In a robot's gripper, each of four shafts swings a rake of fingers through 60°. A shaft runs in two bushed plates and carries an arm at each end. This part keeps the shaft from sliding endways. One goes on each side, so 1,600 are needed a year.

- Shaft: 20 mm diameter.
- From the bush's flange, 30 mm in diameter, to the inner face of the arm it is 68 mm.
- End play of the whole shaft: above zero, so that it never binds, and at most 2 mm.
- Thrust up to 250 N, as the robot swings the gripper round.
- It slides on over the shaft's end before the arm is fitted.
- Wet and dusty surroundings, no lubrication.

The job is only to fill a gap, so a piece of stock tube does it: stainless, 25 mm outside with a 2 mm wall, sawn and tumbled. Turning a collar, or cutting a groove and a ring into each shaft, would add work on 1,600 places a year.

A length of 67.5 mm leaves 0.5 mm on each side, 1 mm of end play in all. That is enough for the tolerance of a saw cut and half of what is allowed.

The 21 mm bore slides freely over the 20 mm shaft. The 25 mm outside stays within the bush's 30 mm flange, so the tube bears on bronze and not on the plate. Its section is 145 mm², and 250 N press it with only 1.7 MPa. Bare stainless needs no coating that would wear off at the ends.

The model, in CadQuery:

```python
"""Shaft spacer."""

import cadquery as cq

CROSS_X = 150
CROSS_THICK = 15
SHAFT_LONG = 484
ARM_THICK = 15
BAR_LONG = SHAFT_LONG - 2 * ARM_THICK
SPACER_LONG = BAR_LONG / 2 - CROSS_X - CROSS_THICK / 2 - 2

result = cq.Workplane("XY").circle(25 / 2).circle(21 / 2).extrude(SPACER_LONG)
```
